- This is the inner half of a driving toy robot's left boot; it houses half of a gearbox.
- Datum: x 0 at the boot's seam, inward negative; y rearward from the ankle; z from the floor; mm.
- Shin: an 8 peg at y 0, z 32 with an 8 x 1.5 friction ring, and a 4.8 stop pin at y -16, z 32. The boot's side round the peg is at x -21.3; the peg reaches in to x -17.1 and the pin to x -16.8. Swing ±10°.
- Gearbox: not handed. Here its motor end has its top at z 20.5 beyond x -15 (y -19 and -9). In the mirrored right boot its gear end lies in this half, x -2.6 to -12.6, with tops at z 15.2 (y -37.5) and 34.2 (y 5.2). The robot's weight must reach it there.
- Sole: joins at z 14, y -62 to 25, x to -25; screws from below at (-18, -30.4) and (-6.5, 20.6).
- Outer half: posts along x at (y, z) -52.5, 19 and -9, 39.4.
- Motor leads leave at the top.
- Load: 60 N along y at the floor.
- 200,000 a year.

The weight must go to the gearbox and not into the skin. Four 1.1 ribs start 0.08 above the given surfaces, which the draft of ribs and box takes up. There are two for each end of the box, so one design serves both boots in mirror image. The sole clamps the box up against them.

ABS, moulded along x, forms ankle socket, stop slot and screw wells directly. The sole's two pilot holes run upward, across that pull, and need side cores; screws from below are worth it because they give the clamping force. Solid blocks round these holes would be about 6 x 7, and the heel's would run over 10 past its hole to the side wall. That is nearly four times the wall, so they would show sinks and take (6 / 1.6)² = 14 times as long to cool. So the same side cores hollow both blocks from below, leaving walls of about 1.4 there and round the holes, and the front block is only 4.6 wide. Up to 3.3 stays solid above the front pocket, where the flank leans in, and between the heel's hole and the skin, where no core fits. That is twice the wall: it takes (3.3 / 1.6)² = 4.3 times as long to cool as the wall, and a slight sink may show there.

The ankle socket has a seat 1.9 deep and 10.4 across, which squeezes the ring from 1.5 to 1.2 for friction. The stop slot lets the shin's pin move 10° each way. A 60 N push at the floor puts 60 × 32 / 16 = 120 N on the stops, shared with the outer half.

The wall is 1.6, and a narrow tower carries the ankle up inside the shin. The flank behind the toe cap is sunk by 0.9. A notch at the top lets the leads out.

CAD program (FreeCAD, mm):

```python
"""Left boot inner."""

import math

import FreeCAD as App
import Part
from FreeCAD import Vector

INNER = -1
WALL = 1.6
SKIN_DRAFT = 1.5
DRAFT = 0.7
SEAM = 0.04  # each half ends this short of the middle, so that the bosses close first
REACH = 36  # bosses and ribs are drawn this long and end in the wall
PILOT_R = 0.9
CLEAR_R = 1.25
POST_R, WELL_R, BOSS_R, SPIGOT = 2.4, 2.4, 3.7, 1
SQUEEZED = 1.2  # O-ring, fitted; it runs dry
ANKLE_Z = 32
ANKLE_RANGE = 10
ANKLE_PEG_R = 4
TOWER_X = 21.3
ANKLE_STOP = (-16, 2.4)
ANKLE_GLAND = 1.9  # depth of the O-ring's seat in the boot
SOLE_TOP = 14
BOOT_PLAN = (-62, 25, -25, 25, 0.98, 1, 0.7)
BOOT = [(12, -62.2, 25.1, -25.1, 25.1, *BOOT_PLAN[4:]), (SOLE_TOP, *BOOT_PLAN), (17.5, -61.2, 24.6, -24, 24, 0.96, 1, 0.7),
        (21, -59, 23.3, -22.1, 22.1, 0.92, 1, 0.7), (24.5, -54.5, 18.5, -19.3, 19.3, 0.86, 0.9, 0.65),
        (27.3, -46, 9, -13.5, 13.5, 0.78, 0.8, 0.55), (28.5, -36, 0, -6, 6, 0.7, 0.7, 0.5)]
BOOT_FLANK, BOOT_STEP = [(-38.5, 34), (-37.5, 25, 4), (-25, 17.5, 3), (34, 17.5), (34, 34)], 0.9  # sunk between toe cap and welt
BOOT_TONGUE, BOOT_TONGUE_X = [(-32.2, 24), (-32.2, 34, 6), (-29.5, 38), (-28, 38), (-28, 24)], 11
TOWER = [(17, -31, 14.6, -18, 18, 0.95, 1), (32, -31.5, 14.8, -18.8, 18.8, 0.95, 0.95), (39, -29.5, 12.5, -18, 18, 0.9, 0.9),
         (43.5, -22, 7, -14, 14, 0.85, 0.85)]
BOX_SEATS = [(-37.5, 15.2, 2), (5.2, 34.2, 2), (-19, 20.5, 15), (-9, 20.5, 15)]
SEAT_RIB = (1.1, 30)
BOOT_SCREWS = [(-52.5, 19), (-9, 39.4)]  # y and z, in the toe and in the tower
SOLE_SCREWS = [(-18, -30.4), (-6.5, 20.6)]


def slope(degrees):
    return math.tan(math.radians(degrees))


def polar(radius, degrees, centre=(0, 0)):
    return centre[0] + radius * math.cos(math.radians(degrees)), centre[1] + radius * math.sin(math.radians(degrees))


def point(axes, *values):
    return Vector(*(values[axes.index(a)] for a in "xyz"))


def oblong(centre, width, height, radius=0):
    return [(centre[0] + i * width / 2, centre[1] + j * height / 2, radius) for i, j in ((-1, -1), (1, -1), (1, 1), (-1, 1))]


def outline(axes, station, corners, grow=0):
    """A closed wire through corners (u, v, radius), grown all round."""
    flat = [Vector(c[0], c[1], 0) for c in corners]
    way = math.copysign(1, sum(a.cross(b).z for a, b in zip(flat, flat[1:] + flat[:1])))
    turns = []
    for k, corner in enumerate(corners):
        into, out = (flat[k] - flat[k - 1]).normalize(), (flat[(k + 1) % len(flat)] - flat[k]).normalize()
        bend = math.atan2(into.cross(out).z, into.dot(out))
        mitre = Vector(into.y + out.y, -into.x - out.x, 0).normalize() * (1 / math.cos(bend / 2))
        tip, radius = flat[k] + mitre * (grow * way), (*corner, 0)[2]
        radius = radius and max(radius + grow * way * math.copysign(1, bend), 0.2)
        run = radius * math.tan(abs(bend) / 2)
        middle = tip - mitre * math.copysign(radius * (1 - math.cos(bend / 2)), bend)
        turns.append([point(axes, station, p.x, p.y) for p in (tip - into * run, middle, tip + out * run)])
    edges = []
    for turn, following in zip(turns, turns[1:] + turns[:1]):
        if (turn[0] - turn[2]).Length > 1e-6:
            edges.append(Part.Arc(*turn).toShape())
        edges.append(Part.LineSegment(turn[2], following[0]).toShape())
    return Part.Wire(edges)


def slab(axes, corners, start, end, draft=DRAFT):
    """An outline extruded from start to end; it widens by the draft on the way."""
    return Part.makeLoft([outline(axes, s, corners, abs(s - start) * slope(draft)) for s in (start, end)], True, True)


def wedge(corners, draft=-DRAFT, grow=0, reach=REACH):
    """An outline extruded to both sides of the parting plane, with draft on each."""
    return Part.makeLoft([outline("xyz", s, corners, grow + abs(s) * slope(draft)) for s in (-reach, 0, reach)], True, True)


def layer(low, high):
    """All between two heights, with draft on both faces."""
    return wedge(oblong((0, (low + high) / 2), 160, high - low), reach=min(REACH, (high - low) / slope(DRAFT) / 3))


def turned(centre, profile):
    """A profile of (radius, x) revolved about an axis along x through centre (y, z)."""
    y, z = centre
    points = [Vector(x, y, z + r) for r, x in profile]
    rim = Part.makePolygon(points + points[:1])
    return Part.Face(rim).revolve(Vector(0, y, z), Vector(1, 0, 0), 360)


def pin(centre, radius, start, end, draft=DRAFT):
    """A round pin of that radius at start; it widens by the draft toward end."""
    return turned(centre, [(0, start), (radius, start), (radius + abs(end - start) * slope(draft), end), (0, end)])


def section(station, u0, u1, v0, v1, k0, k1, crown):
    """Two smooth arches that meet in the parting plane and lean away from it by the draft."""
    top, edges = u0 + (u1 - u0) * crown, []
    for high in (v0, v1):
        a, b = u0 + slope(SKIN_DRAFT) * k0 * abs(high), u1 - slope(SKIN_DRAFT) * k1 * abs(high)
        poles = [(u0, 0), (a, k0 * high), (top + k0 * (a - top), high), (top + k1 * (b - top), high), (b, k1 * high), (u1, 0)]
        curve = Part.BSplineCurve()
        curve.buildFromPolesMultsKnots([Vector(v, u, station) for u, v in poles[::1 if high > 0 else -1]],
                                       [4, 2, 4], [0.0, 0.5, 1.0], False, 3)
        edges.append(curve.toShape())
    return Part.Wire(edges)


def even(rows, count):
    """Rows at even steps, on curves that pass through the given ones and never overshoot them."""
    steps = [math.hypot(b[0] - a[0], max(abs(v - u) for u, v in zip(a[1:5], b[1:5]))) for a, b in zip(rows, rows[1:])]
    rates = [[(v - u) / h for u, v in zip(a, b)] for a, b, h in zip(rows, rows[1:], steps)]
    slopes = [rates[0], *([2 * p * q / (p + q) if p * q > 0 else 0 for p, q in zip(a, b)] for a, b in zip(rates, rates[1:])), rates[-1]]
    out = []
    for i in range(count):
        s, k = i * sum(steps) / (count - 1), 0
        while k < len(steps) - 1 and s > steps[k]:
            s, k = s - steps[k], k + 1
        t, h = s / steps[k], steps[k]
        out.append([(1 + 2 * t) * (1 - t) ** 2 * a + t * (1 - t) ** 2 * h * p + t * t * (3 - 2 * t) * b + t * t * (t - 1) * h * q
                    for a, b, p, q in zip(rows[k], rows[k + 1], slopes[k], slopes[k + 1])])
    return out


def sculpt(rows, inset=0, count=14):
    """A smooth solid through rows. With inset it is the room that a ball of that radius leaves inside; a negative one grows it."""
    rows = [(*r, 0.5)[:8] for r in rows]
    if inset:
        fine, depth, way = even(rows, 600), abs(inset), math.copysign(1, inset)
        rows = []
        for row in even([r for r in fine if fine[0][0] + depth <= r[0] <= fine[-1][0] - depth], 40):
            near = [(r, math.sqrt(depth ** 2 - (r[0] - row[0]) ** 2)) for r in fine if abs(r[0] - row[0]) < depth]
            rows.append([row[0], *(s * max(s * r[i] + d for r, d in near) for i, s in zip(range(1, 5), (way, -way, way, -way))), *row[5:]])
    return Part.makeLoft([section(*r) for r in even(rows, count)], True, False, False, 8)


def scored(body, floor, line):
    """The body less its panel line: a cut along the pull that ends on a floor just under its skin."""
    return body.cut(line.cut(floor))


def upper(inset):
    """The foot, with a step behind its toe cap, and the tower that reaches into the shin."""
    deep, floor = [(8, *BOOT[0][1:]), *BOOT], 0 if inset else SOLE_TOP
    sunk = sculpt(deep, inset + BOOT_STEP, 22).common(layer(0, BOOT[-1][0] - 0.3 - inset - BOOT_STEP))
    vamp = scored(sculpt(deep, inset, 22), sunk, wedge(BOOT_FLANK, DRAFT, inset))
    tower = sculpt(TOWER, inset).common(layer(0, TOWER[-1][0] - 0.3 - inset))
    return tower.fuse(vamp.common(layer(floor, BOOT[-1][0] - 0.3 - inset)))


def plate(corners, start=0):
    return slab("xyz", corners, start, INNER * REACH)


hub = pin((0, ANKLE_Z), ANKLE_PEG_R + 2.7, INNER * TOWER_X, INNER * 16, 10)
outside = upper(0).fuse([hub, wedge(BOOT_TONGUE, reach=BOOT_TONGUE_X)])
room = upper(WALL)

ribs = []  # bosses and ribs that stand in the room
notches = []  # cuts that open toward the parting
windows = []  # cuts that open away from it
cross_holes = []  # cuts across the pull

# Bosses that take a screw's head, with a socket for the post that they close on
floor, seat = INNER * SPIGOT, INNER * (SPIGOT + WALL)
for spot in BOOT_SCREWS:
    ribs.append(pin(spot, BOSS_R, 0, INNER * REACH))
    notches.append(pin(spot, POST_R + 0.1, floor, -INNER * 0.5, 8))
    windows.append(turned(spot, [(0, floor - INNER * 0.3), (CLEAR_R, floor - INNER * 0.3), (CLEAR_R, seat), (WELL_R, seat),
                                 (WELL_R + REACH * slope(DRAFT), seat + INNER * REACH), (0, seat + INNER * REACH)]))
# a web ties the toe's well to the cap
ribs.append(plate(oblong(polar(BOSS_R, 125, BOOT_SCREWS[0]), 6.4, 6)))

bore, seat, floor = ANKLE_PEG_R + 0.1, ANKLE_PEG_R + SQUEEZED, TOWER_X - ANKLE_GLAND
gland = [(0, 15), (bore, 15), (bore, floor), (seat, floor), (seat, TOWER_X - 0.35), (seat + 0.6, TOWER_X + 0.35), (0, TOWER_X + 0.35)]
windows.append(turned((0, ANKLE_Z), [(r, INNER * x) for r, x in gland]))

reach, radius = ANKLE_STOP
ends = [polar(-reach, 180 + s * ANKLE_RANGE, (0, ANKLE_Z)) for s in (-1, 1)]
slot = oblong(((ends[0][0] + reach) / 2, ANKLE_Z), 2 * radius + 0.8, abs(ends[0][1] - ends[1][1]) + 2 * radius, radius - 0.1)
windows.append(slab("xyz", slot, INNER * 16, INNER * 23))
notches.append(slab("xyz", oblong((1, 43), 6, 6), INNER * 3, -INNER, 2))  # for the wires

for y, z, x in BOX_SEATS:
    ribs.append(plate(oblong((y, z + 0.08 + SEAT_RIB[1] / 2), *SEAT_RIB), INNER * x))

for x, y in SOLE_SCREWS:
    wide, deep = (8, 5.6) if y > 0 else (4.6, 3.8)  # the heel's block runs into the wall behind it
    block = plate(oblong((y - 2.3 + wide / 2, SOLE_TOP + 3.3), wide, 7.4, 0.8), x - INNER * 2.4)
    # The hole's side core also hollows the block from below, as far as the skin's wall
    pocket = oblong((x + INNER * 9.3, y - 2.3 + wide / 2), 14, wide - 2.8, 0.5)
    ribs.append(block.cut(slab("zxy", pocket, SOLE_TOP + deep, SOLE_TOP - 1)))
    cross_holes.append(Part.makeCylinder(PILOT_R, 7, Vector(x, y, SOLE_TOP - 1)))

# The room and all that lies beyond the rim, less the ribs
beyond = Part.makeBox(100, 400, 400, Vector(INNER * SEAM, -200, -200))
hollow = beyond.fuse(room).cut(ribs)

result = outside.cut(hollow)
for cuts in (notches, windows, cross_holes):
    result = result.cut(cuts)
result = result.removeSplitter()
Part.show(result)
```
